A levelling link on a palletizing robot pivots on a fixed pin, which this part holds above the turret. Taking the centre of its flat seat on the turret as datum, the pin's axis lies 223 mm up and 57 mm forward and runs crosswise; the pin needs a Ø38 press seat 50 mm long, its bearing side starts 34 mm to the near side, and the link swings 3 mm beyond that. The pin's head, Ø48 and 8 mm thick, lies at the far end of the press seat, under a pressed-in Ø62 cap that reaches 7 mm deep. The seat has four M12 threads at 178 × 88 and two Ø10 pins 178 mm apart on its lengthwise centre line. The robot's lower arm swings back toward the pin, and overlaps it crosswise. It turns about a crosswise axis 436 mm forward of the datum and 30 mm above it, and its rear face runs 111 mm behind its centre line. It works up to 40° back from upright, meets its buffer at 42.5° and can squeeze it to 45°. The link pulls or pushes with 3.6 kN, to be doubled for hard stops, in any direction from steeply upward to level; 400 a year.

A level pull makes 7.2 kN × 0.223 m = 1.6 kN·m at the seat. Over the 178 mm screw spacing that adds about 4.5 kN to each of two M12 screws. A steep pull also tips the tower sideways, but a preload of 50 kN or more in each screw leaves ample margin.

I cast it in ductile iron, lying flat and parted through the middle of the pin boss. Pockets from both sides leave a 15 mm web between ribs that run from boss to foot. This puts the iron at the edges, where bending needs it, and the pockets draw from the mould without cores. Only the pin's hole is cored.

The boss is 65 mm long. The pin's seat takes 50 of it, and a Ø62 recess 15 mm deep at the back hides the pin's head. The foot is 22 mm thick under the screws. Its cast top slopes with the draft, so flat seats are milled for the screw heads.

The Ø102 boss would clear a lower arm with a straight rear face in work, but not at the arm's stop. The pin lies 425 mm from the arm's axis, 27° above level. With the arm 40° back, that puts it 425 × sin 23° = 166 mm behind the arm's centre line and would leave 166 − 51 − 111 = 4 mm. At 45° it is 425 × sin 18° = 131 mm, an overlap of 31 mm: the arm would strike the boss before it met its buffer. The link's eye, beside the boss on the same pin, is as large and would strike too; at 45° the link overlaps the arm up to 63 mm beyond the pin. So I've asked the arm's designer to set its rear face in by 35 mm, across its full width and over 150 mm of its length, centred 425 × cos 18° = 404 mm up the arm from its axis. That leaves 35 − 31 = 4 mm at 45°. The arm is hollow, so its core has to move in as far, to keep the 12 mm wall. The tower and the link fit only an arm that is set in like this.

The part in build123d (millimetres):

```python
"""Link tower. X points to the robot's rear, Y up and Z to the near side; the centre of the seat on the turret is at (196, 610, 53).

TOWER_AT, TOWER_HOLES and TOWER_DOWELS, on the turret, are given with Y to the far side and Z up."""

import functools
import math
from collections import namedtuple
from build123d import *

SHOULDER = (-240, 640)                # the lower arm's axis, as (X, Y)
REAR_LEG, REAR_LEG_ANGLE = 425, 27    # from that axis to the link's pin
STOCK = 3
DRAFT = 1.5                           # the castings' walls lean from their partings
BLEND = 6
PITCH = {3: 0.5, 4: 0.7, 5: 0.8, 6: 1, 8: 1.25, 10: 1.5, 12: 1.75, 14: 2, 16: 2}
CLEARANCE = {3: 3.4, 4: 4.5, 5: 5.5, 6: 6.6, 8: 9, 10: 11, 12: 13.5, 14: 15.5, 16: 17.5}
TAP_DRILL = {3: 2.5, 4: 3.3, 5: 4.2, 6: 5, 8: 6.8, 10: 8.5, 12: 10.2, 14: 12, 16: 14}
UP = (0, 0, 1)


def polar(radius, angle, centre=(0, 0)):
    return (centre[0] + radius * math.cos(math.radians(angle)), centre[1] + radius * math.sin(math.radians(angle)))


TOWER_PIN = polar(REAR_LEG, REAR_LEG_ANGLE, SHOULDER)
Pad = namedtuple("Pad", "at out size inner", defaults=(0,))                       # a faced round or (length, width); inner: no metal inside
Seat = namedtuple("Seat", "at out d depth cored lead", defaults=(0, 1))           # a bore, its diameter before this cut, and its lead-in
Groove = namedtuple("Groove", "at out d width")
Holes = namedtuple("Holes", "spots out d depth thread length pitch", defaults=(0, 0, 0))


def face_at(at, out):
    """The plane of a face. Its X is the piece's, or the piece's Y where the face looks along X."""
    across = Vector(0, 1, 0) if abs(out[0]) > 0.5 else Vector(1, 0, 0)
    out = Vector(out).normalized()
    return Plane(at, (across - out * across.dot(out)).normalized(), out)


def circle_of(at, out, pcd, angles):
    return [tuple(face_at(at, out).from_local_coords(polar(pcd / 2, a))) for a in angles]


def corners_of(at, out, length, width):
    return [tuple(face_at(at, out).from_local_coords((i * length / 2, j * width / 2))) for i, j in ((1, 1), (-1, 1), (-1, -1), (1, -1))]


def tapped(spots, out, size, length, pitch=0):
    pitch = pitch or PITCH[size]
    return Holes(spots, out, TAP_DRILL[size] if pitch == PITCH.get(size) else size - pitch, length + math.ceil(2 * pitch), size, length, pitch)


def clear(spots, out, size, depth):
    return Holes(spots, out, CLEARANCE[size], depth)


def outline(points, plane=Plane.XY):
    """A face with corners (x, y), or (x, y, radius) where they are round."""
    ends = []
    for before, here, after in zip([points[-1], *points[:-1]], points, [*points[1:], points[0]]):
        corner = Vector(here[:2])
        if len(here) < 3 or not here[2]:
            ends.append([corner])
            continue
        a, b = (Vector(before[:2]) - corner).normalized(), (Vector(after[:2]) - corner).normalized()
        half = math.acos(a.dot(b)) / 2
        run = here[2] / math.tan(half)
        ends.append([corner + a * run, corner + (a + b).normalized() * (here[2] / math.sin(half) - here[2]), corner + b * run])
    edges = []
    for here, after in zip(ends, [*ends[1:], ends[0]]):
        if len(here) == 3:
            edges.append(Edge.make_three_point_arc(*here))
        if (after[0] - here[-1]).length > 1e-6:
            edges.append(Edge.make_line(here[-1], after[0]))
    face = Face(Wire(edges))
    return plane * (face if face.normal_at().Z > 0 else -face)


def oblong(x0, y0, x1, y1, radius=0, plane=Plane.XY):
    return outline([(x0, y0, radius), (x1, y0, radius), (x1, y1, radius), (x0, y1, radius)], plane)


def level(z):
    return Plane.XY.offset(z)


def spun(profile, place=Location()):
    """A solid of revolution about Z, from corners (radius, z) or (radius, z, fillet)."""
    return place * Solid.revolve(outline(profile, Plane.XZ), 360, Axis.Z)


def boss(at, d, z0, z1, parting, edge=2):
    """A round boss along Z, drafted both ways from the parting."""
    radius = lambda z: d / 2 - abs(z - parting) * math.tan(math.radians(DRAFT))
    waist = [(d / 2, parting)] if z0 < parting < z1 else []
    return spun([(0, z0), (radius(z0), z0, edge), *waist, (radius(z1), z1, edge), (0, z1)], Pos(*at))


def inset(points, by):
    """The corners of an outline, moved inward."""
    around_it = list(zip([points[-1], *points[:-1]], points, [*points[1:], points[0]]))
    hand = math.copysign(1, sum(here[0] * after[1] - after[0] * here[1] for _, here, after in around_it))
    moved = []
    for before, here, after in around_it:
        a, b = (Vector(here[:2]) - Vector(before[:2])).normalized(), (Vector(after[:2]) - Vector(here[:2])).normalized()
        corner = Vector(here[:2]) + Vector(-a.Y - b.Y, a.X + b.X) * (hand * by / (1 + a.dot(b)))
        moved.append((corner.X, corner.Y, *[r - by * hand * math.copysign(1, a.cross(b).Z) for r in here[2:]]))
    return moved


def slab(points, z0, z1, parting, edge=3, draft=DRAFT):
    """A plate along Z with round edges, drafted both ways from the parting."""
    with BuildPart() as plate:
        loft([outline(inset(points, abs(z - parting) * math.tan(math.radians(draft))), level(z)) for z in sorted({z0, parting, z1})], ruled=True)
        if edge:
            fillet([e for f in plate.faces().filter_by(Plane.XY) for e in f.edges() if abs(f.center().Z - parting) > 1e-3], edge)
    return plate.part


def hollow_out(points, top, depth, draft=6, edge=4):
    """The room of a cast pocket; a negative depth opens toward -Z."""
    mouth = top + math.copysign(1, depth)
    return slab(points, *sorted((mouth, top - depth)), mouth, edge, draft)


def pocket(pad, height):
    """What a mill takes away above a pad."""
    length, width = pad.size
    return Solid.extrude(oblong(-length / 2, -width / 2, length / 2, width / 2, 10, face_at(pad.at, pad.out)), Vector(pad.out) * height)


def cutters(feature):
    """What a machined feature takes away."""
    if isinstance(feature, Holes):
        r, major = feature.d / 2, feature.thread / 2
        mouth = [(major, STOCK), (major, -feature.length), (r, -feature.length)] if major else [(r, STOCK)]
        profile = [(0, STOCK), *mouth, (r, -feature.depth), (0, -feature.depth - 0.6 * r)]
        return [spun(profile, face_at(spot, feature.out).location) for spot in feature.spots]
    plane = face_at(feature.at, feature.out)
    if isinstance(feature, Groove):
        return [Solid.make_cylinder(feature.d / 2, feature.width, plane.offset(-feature.width / 2))]
    if isinstance(feature, Seat):
        r, lead = feature.d / 2, feature.lead
        mouth = [(r + lead, STOCK + 0.5), (r + lead, 0), (r, -lead)] if lead else [(r, STOCK + 0.5)]
        return [spun([(0, mouth[0][1]), *mouth, (r, -feature.depth), (0, -feature.depth)], plane.location)]
    if isinstance(feature.size, tuple):
        length, width = feature.size
        return [Solid.extrude(oblong(-length / 2, -width / 2, length / 2, width / 2, 10, plane), plane.z_dir * 3 * STOCK)]
    return [spun([(feature.inner / 2, 0), (feature.size / 2, 0), (feature.size / 2, 3 * STOCK), (feature.inner / 2, 3 * STOCK)], plane.location)]


def machine(*features):
    """Cuts faces, seats and holes from the piece that is being built."""
    for feature in features:
        add(cutters(feature), mode=Mode.SUBTRACT)


DOWEL_D, DOWEL_LENGTH = 10, 30        # ISO 2338


def dowelled(spots, out):
    """Reamed holes that take half of a dowel each."""
    return Holes(spots, out, DOWEL_D, DOWEL_LENGTH / 2 + 1)


PIN_SEAT_D = 38
PIN_SINK = 15
BOSS_LENGTH = 65
EYE_BORE = 62
PIN_CORE = PIN_SEAT_D - 2 * STOCK
PinBoss = namedtuple("PinBoss", "face back sink bore")


def pin_boss(at, w, way):
    """The cuts of a boss whose face lies at w; the link's eye lies toward way (1 or -1)."""
    back, out = (*at, w - way * BOSS_LENGTH), (0, 0, -way)
    return PinBoss(Pad((*at, w), (0, 0, way), 108, 20), Pad(back, out, 108, 20), Seat(back, out, EYE_BORE, PIN_SINK, PIN_CORE),
                   Seat((*at, w - way * (BOSS_LENGTH - PIN_SINK)), out, PIN_SEAT_D, BOSS_LENGTH - PIN_SINK + 1, PIN_CORE))


def core_pin(at, d, z0, z1):
    return spun([(0, z0), (d / 2, z0), (d / 2, z1), (0, z1)], Pos(*at))


LEAST_DRAFT = 1.2
TOWER_Z, TOWER_X, TOWER_W = 610, (88, 304), (-4, 110)
TOWER_SCREWS = (178, 88)
TOWER_AT = (sum(TOWER_X) / 2, -sum(TOWER_W) / 2, TOWER_Z)
TOWER_HOLES = tapped(corners_of(TOWER_AT, UP, *TOWER_SCREWS), UP, 12, 22)
TOWER_DOWELS = dowelled(circle_of(TOWER_AT, UP, TOWER_SCREWS[0], (0, 180)), UP)
TOWER_FACE_W, TOWER_FLANGE = 87, 22
TOWER_PARTING = TOWER_FACE_W - BOSS_LENGTH / 2
TOWER_BOSS = pin_boss(TOWER_PIN, TOWER_FACE_W, 1)
TOWER_SOLE = Pad((TOWER_AT[0], TOWER_Z, sum(TOWER_W) / 2), (0, -1, 0), (236, 124))
TOWER_BOLTS = clear([(x, TOWER_Z, -y) for x, y, _ in TOWER_HOLES.spots], (0, -1, 0), 12, TOWER_FLANGE + 2 * STOCK)
TOWER_DOWEL_HOLES = dowelled([(x, TOWER_Z, -y) for x, y, _ in TOWER_DOWELS.spots], (0, -1, 0))
TOWER_SEAT_DEPTH = 24
TOWER_SEATS = [Pad((x, TOWER_Z + TOWER_FLANGE + 15, w + way * TOWER_SEAT_DEPTH), (0, 0, -way), (80, 30)) for w, way in zip(TOWER_W, (1, -1)) for x in TOWER_X]


@functools.cache
def tower_skin():
    x, z = TOWER_PIN
    foot = TOWER_Z + TOWER_FLANGE + STOCK
    with BuildPart() as tower:
        add(slab([(116, foot - 10), (276, foot - 10), (222, 770, 200), (x + 40, z + 22), (x - 30, z), (120, 740, 200)], 24, TOWER_FACE_W - 4, TOWER_PARTING))
        add(boss(TOWER_PIN, 102, TOWER_FACE_W - BOSS_LENGTH - STOCK, TOWER_FACE_W + STOCK, TOWER_PARTING))
        add(slab([(TOWER_X[0] - 1, TOWER_Z - STOCK), (TOWER_X[1] + 1, TOWER_Z - STOCK), (TOWER_X[1] + 1, foot), (TOWER_X[0] - 1, foot)], *TOWER_W, TOWER_PARTING, 0, LEAST_DRAFT))
        fillet(tower.edges(Select.NEW).filter_by(lambda e: e.length > 100), BLEND)
        for recess in ([(186, foot + 8, 6), (248, foot + 8, 6), (190, 775, 8)], [(133, foot + 8, 6), (164, foot + 8, 6), (150, 770, 5)]):
            add([hollow_out(recess, TOWER_FACE_W - 4, 22, 3, 2), hollow_out(recess, 24, -22, 3, 2)], mode=Mode.SUBTRACT)
    return tower.part


with BuildPart() as tower:
    add(tower_skin())
    add([core_pin(TOWER_PIN, PIN_CORE, 0, 100), *[pocket(seat, 30) for seat in TOWER_SEATS]], mode=Mode.SUBTRACT)
    machine(*TOWER_BOSS, TOWER_SOLE, TOWER_BOLTS, TOWER_DOWEL_HOLES)

result = tower.part
```
